A robotic mower's cutting disc hangs on its motor's shaft, and this part joins the two. The shaft points down, 8 mm across, with a flat 1 mm deep on its last 10 mm and an M4 thread in its end. The disc's top face lies 4 mm below the shaft's end; the disc is 3 mm thick there, with a 14.1 mm centre hole and three clearance holes for M4 screws on a 32 mm circle. A fixed skirt of 23.4 mm bore ends 10 mm above the shaft's end. It turns at 2,800 rpm with up to 0.35 N m, must run true, and sits in wet grass. Annual quantity: 20,000.

At 2,800 rpm, running true matters more than strength, so I turn the hub from 6061-T6 bar. Bore, flange face and spigot all come off the lathe. The alloy is light and stands wet grass.

The bore is 8.01 mm and 12 mm deep, a close fit on the shaft, and ends in a floor that meets the shaft's tip. An M4 screw from below passes through that floor into the shaft and pulls the two together, so the disc can't drop off. A set screw on the flat takes the torque: 0.35 N m at 3 mm is about 117 N.

A 44 mm flange, 5 mm thick, gives the disc a broad face and has three tapped M4 holes. Below it a 14 mm spigot, 4 mm long, centres the disc. It stands 1 mm past the disc's underside, so the centre screw clamps only the hub and never the plastic. The 20 mm neck rises 2 mm into the fixed skirt, which makes it harder for grass to reach the shaft.

CAD program (FreeCAD, mm):

```python
"""Disc hub. Its axis is z, which points up; the motor shaft's end lies at z = 65."""

import math
import FreeCAD as App
import Part
from FreeCAD import Vector

MOTOR_SHAFT_D = 8
DISC_TOP = 61
HUB_PCD = 32
HUB_TOP = 77
MOTOR_Z = 93
MOTOR_SHAFT = 28


def ring(diameter, count, start=0):
    return [(diameter / 2 * math.cos(a), diameter / 2 * math.sin(a)) for a in (math.radians(start + 360 * k / count) for k in range(count))]


def seat(d, z0, z1, lead=0.4):
    """A hole from its mouth at z0 to z1, with a lead-in. It is d across."""
    way = math.copysign(1, z1 - z0)
    return spun([(0, z0), (d / 2 + lead, z0), (d / 2, z0 + way * lead), (d / 2, z1), (0, z1)])


def spun(profile):
    """A profile of (r, z) points turned about z."""
    points = [Vector(r, 0, z) for r, z in profile]
    face = Part.Face(Part.makePolygon(points + points[:1]))
    return face.revolve(Vector(0, 0, 0), Vector(0, 0, 1), 360)


HUB_FOOT, HUB_SET_Z, HUB_HOLE, SHAFT_TIP = DISC_TOP - 4, 70.5, 4.5, MOTOR_Z - MOTOR_SHAFT
HUB_PROFILE = [(6.5, HUB_FOOT), (7, HUB_FOOT + 0.5), (7, DISC_TOP), (22, DISC_TOP), (22, DISC_TOP + 5), (10, DISC_TOP + 5), (10, HUB_TOP - 0.5), (9.5, HUB_TOP)]

hub = spun([(0, HUB_FOOT), *HUB_PROFILE, (0, HUB_TOP)])
hub = hub.cut(seat(MOTOR_SHAFT_D + 0.01, HUB_TOP, SHAFT_TIP, lead=0.3))
hub = hub.cut(Part.makeCylinder(HUB_HOLE / 2, HUB_TOP - HUB_FOOT, Vector(0, 0, HUB_FOOT)))
for x, y in ring(HUB_PCD, 3, 60):
    hub = hub.cut(Part.makeCylinder(2, 5, Vector(x, y, DISC_TOP)))  # M4
hub = hub.cut(Part.makeCylinder(2, 11, Vector(0, 0, HUB_SET_Z), Vector(1, 0, 0)))  # M4

result = hub.removeSplitter()
Part.show(result)
```
